A small servo needs its cover, which also guides the output and the gear pin's top. Datum: case-floor centre, x along, z up; mm.

- Base: rim z 4.1, 16.7 × 8.4, corners 0.5; tongue 16.0 × 7.7 × 0.5.
- Screws 0.8 at (±7, ±2.85), tips z 13.5. Inner deck 15.1 × 6.9 stops at z 10.5.
- Output, x −3.8: radius 3.3 to z 12.6, 3.2 to z 16.75; shoulder 3.8 diameter there, journal 3.05 above. Its 30° tab points to −x at mid-travel; stop it at ±100°.
- Pin 0.6, x 0.1, top z 16.95; gears radius 3.2 to z 13.6, 1.2 to z 16.25.
- Attached lead, 1.8 × 0.6, leaves the +x end at z 13.75. Below z 13.2 a base shutter fills the gap: 0.72 thick, half width 1.57 outside at z 4.1, sides 3.5°, dovetail 20°.
- Label 3 × 7.1 × 0.1, x 5.85.

Side loads: journal 5.4 N, pin 2.4 N. Dry, dusty air; 200,000 yearly.

Output and pin must keep their 3.9 mm distance, so a single mould core forms both seats. The material is PA6, with 0.6 mm walls to save mass. Only a two-lobed turret rises over the tall gears; the rest of the roof stays at 15.2 mm.

The journal runs in a 3.13 mm bore, lengthened by a 0.15 mm collar. At 5.4 N over 3.05 × 0.65 mm it bears 2.7 MPa. Two lugs hang 0.6 mm from the turret roof and overlap the stop tab by 0.4 mm.

The pin's seat ends 0.1 mm above its tip, in a ledge round a 0.3 mm hole, so the pin can't work out. Corner bosses start at the deck, stop it, and give each screw 3 mm of thread in a 0.64 mm pilot.

The lead's slot is open to the rim: the cover passes over the attached lead, and the slot needs no slide. A panel 0.1 mm deep takes the label flush.

CAD program (FreeCAD, mm):

```python
"""Upper shell."""

import math
import FreeCAD as App
import Part
from FreeCAD import Vector

CASE_L, CASE_W, CASE_H = 16.7, 8.4, 15.2
CORNER_R, EDGE_R, INSIDE_R = 0.5, 0.25, 0.2
DRAFT = 0.5
WALL, ROOF = 0.6, 0.7
ROOM_L, ROOM_W, ROOM_R = CASE_L - 2 * WALL, CASE_W - 2 * WALL, 0.25
CEILING_Z = CASE_H - ROOF
SEAM_Z = 4.1  # the screws draw the shell's rim hard onto the base
TONGUE_T, TONGUE_H, TONGUE_PLAY, TONGUE_RELIEF = 0.25, 0.5, 0.05, 0.1  # sets the shell on the base
LEAD_IN = 0.1
TURRET_Z, TURRET_R, TURRET_DRAFT = 17.55, 4.05, 1
LOBE_W, LOBE_END, LOBE_BLEND = 4.7, 3.25, 0.8
TURRET_ROOF_Z = TURRET_Z - WALL
COLLAR_D, COLLAR_H = 4.6, 0.15
DIMPLE_D, DIMPLE_DEPTH = 1.1, 0.3
LABEL_X, LABEL_L, LABEL_W, LABEL_T, LABEL_R, LABEL_MARGIN = 5.85, 3, 7.1, 0.1, 0.3, 0.15
PANEL_X = 3.65  # where the label's sunk panel begins
WINDOW_Z, WINDOW_W, WINDOW_H = 13.75, 2, 1.1
SLOT_TOP = WINDOW_Z + WINDOW_H / 2
SLOT_TAPER, SLOT_DOVETAIL, SHUTTER_T = 3.5, 20, 0.72
STAGES = [(0.15, 9, 41), (0.15, 10, 42), (0.2, 9, 30), (0.2, 9, 30)]
CENTRES = [module * (pinion + wheel) / 2 for module, pinion, wheel in STAGES]
OUTPUT_X = -3.8
PIN_X = OUTPUT_X + CENTRES[3]
THIRD_Z = 12.75
THIRD_L = 3.5
END_PLAY = 0.1  # at each face of each gear
PIN_D = 0.6
PIN_BOSS_D = 1.8
PIN_TOP_Z = 16.95
PIN_VENT_D = 0.3  # the pin's seat ends in a ledge round this hole, which keeps the pin in
SLIP = 0.02
JOURNAL_D = 3.05
JOURNAL_PLAY = 0.08
STOP_AT = 100
STOP_TAB_ANGLE = 30
STOP_LUG_R = 2.1
STOP_LUG_ANGLE = 24
STOP_LUG_H = 0.6
DECK_Z = 10.5
SCREW_X = 7
SCREW_Y = 2.85
SCREW_PITCH = 0.25
SCREW_PILOT_D = 0.64
BOSS_R = 0.8
CORNERS = [(1, 1), (-1, 1), (-1, -1), (1, -1)]
SCREWS = [(sx * SCREW_X, sy * SCREW_Y) for sx, sy in CORNERS]


def edges_at(shape, z):
    """The edges that lie flat at that height."""
    return [e for e in shape.Edges if abs(e.BoundBox.ZMin - z) < 0.01 and abs(e.BoundBox.ZMax - z) < 0.01]


def arc(x, y, radius, start, end):
    """An arc round (x, y) from one angle to another, either way round."""
    angles = [math.radians(a) for a in (start, (start + end) / 2, end)]
    return Part.Arc(*[Vector(x + radius * math.cos(a), y + radius * math.sin(a), 0) for a in angles]).toShape()


def joined(arcs):
    """A closed wire of the arcs in turn, with straight lines across the gaps."""
    edges = []
    for this, following in zip(arcs, arcs[1:] + arcs[:1]):
        edges.append(this)
        start, end = this.Vertexes[-1].Point, following.Vertexes[0].Point
        if start.distanceToPoint(end) > 1e-6:
            edges.append(Part.makeLine(start, end))
    return Part.Wire(edges)


def rounded_rectangle(length, width, radius, inset=0):
    x, y = length / 2 - radius, width / 2 - radius
    return joined([arc(sx * x, sy * y, radius - inset, 90 * i, 90 * i + 90) for i, (sx, sy) in enumerate(CORNERS)])


def prism(outline, z, height):
    return Part.Face(outline).extrude(Vector(0, 0, height)).translated(Vector(0, 0, z))


def drafted(outline, z, height, draft):
    """A solid from the outline at z that narrows toward its other end."""
    inset = abs(height) * math.tan(math.radians(draft))
    start = outline(0).translated(Vector(0, 0, z))
    end = outline(inset).translated(Vector(0, 0, z + height))
    return Part.makeLoft([start, end], True, True)


def sector(inner_r, outer_r, start, sweep):
    return joined([
        arc(OUTPUT_X, 0, outer_r, start, start + sweep),
        arc(OUTPUT_X, 0, inner_r, start + sweep, start),
    ])


def screw_bosses():
    """Four bosses, each round a screw and running out into its corner of the case."""
    size = 4 * BOSS_R + 2 * WALL
    top = CEILING_Z + INSIDE_R
    patch = drafted(lambda inset: rounded_rectangle(size, size, BOSS_R, inset), top, DECK_Z - top, DRAFT)
    length, width = ROOM_L + WALL / 2, ROOM_W + WALL / 2
    limits = Part.makeBox(length, width, top - DECK_Z, Vector(-length / 2, -width / 2, DECK_Z))
    x, y = SCREW_X - BOSS_R + size / 2, SCREW_Y - BOSS_R + size / 2
    return [patch.translated(Vector(sx * x, sy * y, 0)).common(limits) for sx, sy in CORNERS]


def turret_outline(inset=0):
    lobe_x, lobe_r = LOBE_END - LOBE_W / 2, LOBE_W / 2 - inset
    reach = TURRET_R + LOBE_BLEND
    blend_y = LOBE_W / 2 + LOBE_BLEND
    blend_x = OUTPUT_X + math.sqrt(reach ** 2 - blend_y ** 2)
    waist = math.degrees(math.asin(blend_y / reach))
    return joined([
        arc(lobe_x, 0, lobe_r, -90, 90),
        arc(blend_x, blend_y, LOBE_BLEND + inset, 270, 180 + waist),
        arc(OUTPUT_X, 0, TURRET_R - inset, waist, 360 - waist),
        arc(blend_x, -blend_y, LOBE_BLEND + inset, 180 - waist, 90),
    ])


def slot_half_width(x, z):
    """The lead's slot widens toward the rim and toward the room."""
    return WINDOW_W / 2 + (SLOT_TOP - z) * math.tan(math.radians(SLOT_TAPER)) + (CASE_L / 2 - x) * math.tan(math.radians(SLOT_DOVETAIL))


def slot_section(z, inner_x, outer_x):
    inner, outer = (slot_half_width(x, z) for x in (inner_x, outer_x))
    corners = [(inner_x, -inner), (outer_x, -outer), (outer_x, outer), (inner_x, inner), (inner_x, -inner)]
    return Part.makePolygon([Vector(x, y, z) for x, y in corners])


rebate = 2 * (TONGUE_T + TONGUE_PLAY)
shell = drafted(lambda inset: rounded_rectangle(CASE_L, CASE_W, CORNER_R, inset), SEAM_Z, CASE_H - SEAM_Z, DRAFT)
shell = shell.makeFillet(EDGE_R, edges_at(shell, CASE_H))
turret = drafted(turret_outline, CEILING_Z, TURRET_Z - CEILING_Z, TURRET_DRAFT)
turret = turret.makeFillet(EDGE_R, edges_at(turret, TURRET_Z))
shell = shell.fuse(turret).removeSplitter()
collar = Part.makeCone(COLLAR_D / 2, (COLLAR_D - COLLAR_H) / 2, COLLAR_H, Vector(OUTPUT_X, 0, TURRET_Z))
shell = shell.fuse(collar).removeSplitter()
panel_l = LABEL_X + LABEL_L / 2 + LABEL_MARGIN - PANEL_X
panel = prism(rounded_rectangle(panel_l, LABEL_W + 2 * LABEL_MARGIN, LABEL_R + LABEL_MARGIN), CASE_H, -LABEL_T)
shell = shell.cut(panel.translated(Vector(PANEL_X + panel_l / 2, 0, 0)))

# The room inside, which leaves a screw boss in each corner above the deck
shell = shell.cut(prism(rounded_rectangle(ROOM_L + rebate, ROOM_W + rebate, ROOM_R + TONGUE_PLAY), SEAM_Z, TONGUE_H + TONGUE_RELIEF))
shell = shell.cut(drafted(lambda inset: rounded_rectangle(ROOM_L, ROOM_W, ROOM_R, inset), SEAM_Z, CEILING_Z - SEAM_Z, DRAFT))
step = edges_at(shell, SEAM_Z + TONGUE_H + TONGUE_RELIEF)
shell = shell.makeChamfer(LEAD_IN, [e for e in step if abs(e.CenterOfMass.x) < ROOM_L / 2 and abs(e.CenterOfMass.y) < ROOM_W / 2])
shell = shell.fuse(screw_bosses()).removeSplitter()
# Only the edges along the four walls, between the bosses
wall_edges = [e for e in edges_at(shell, CEILING_Z) if min(abs(e.CenterOfMass.x), abs(e.CenterOfMass.y)) < 0.01]
shell = shell.makeFillet(INSIDE_R, wall_edges)
turret_room = drafted(lambda inset: turret_outline(WALL + inset), CEILING_Z, TURRET_ROOF_Z - CEILING_Z, TURRET_DRAFT)
turret_room = turret_room.makeFillet(INSIDE_R, edges_at(turret_room, TURRET_ROOF_Z))
shell = shell.cut(turret_room)
for x, y in SCREWS:
    at = Vector(x, y, DECK_Z)
    shell = shell.cut(Part.makeCylinder(SCREW_PILOT_D / 2, CEILING_Z - DECK_Z, at))
    shell = shell.cut(Part.makeCone(SCREW_PILOT_D / 2 + LEAD_IN, SCREW_PILOT_D / 2, SCREW_PITCH, at))

# Stop lugs and the seat of the gear pin
lug_face = 180 - STOP_AT - STOP_TAB_ANGLE / 2
for start in (lug_face - STOP_LUG_ANGLE, -lug_face):
    lug = prism(sector(STOP_LUG_R, TURRET_R - WALL / 2, start, STOP_LUG_ANGLE), TURRET_ROOF_Z, -STOP_LUG_H)
    shell = shell.fuse(lug).removeSplitter()
seat_z, seat_r = THIRD_Z + THIRD_L + END_PLAY, (PIN_D + SLIP) / 2
seat = Vector(PIN_X, 0, seat_z)
shell = shell.fuse(Part.makeCylinder(PIN_BOSS_D / 2, TURRET_ROOF_Z - seat_z, seat)).removeSplitter()
shell = shell.cut(Part.makeCylinder(seat_r, PIN_TOP_Z + END_PLAY - seat_z, seat))
shell = shell.cut(Part.makeCylinder(PIN_VENT_D / 2, TURRET_Z - seat_z, seat))
shell = shell.cut(Part.makeCone(seat_r + LEAD_IN, seat_r, LEAD_IN, seat))
shell = shell.cut(Part.makeCylinder(DIMPLE_D / 2, DIMPLE_DEPTH, Vector(PIN_X, 0, TURRET_Z - DIMPLE_DEPTH)))

# The output's bearing, and the slot for the lead
journal_r = (JOURNAL_D + JOURNAL_PLAY) / 2
bearing = Vector(OUTPUT_X, 0, TURRET_ROOF_Z)
shell = shell.cut(Part.makeCylinder(journal_r, WALL + COLLAR_H, bearing))
shell = shell.cut(Part.makeCone(journal_r + LEAD_IN, journal_r, LEAD_IN, bearing))
slot = Part.makeLoft([slot_section(z, CASE_L / 2 - SHUTTER_T, CASE_L / 2 + LEAD_IN) for z in (SEAM_Z, SLOT_TOP)], True, True)
shell = shell.cut(slot)

result = shell.removeSplitter()
Part.show(result)
```
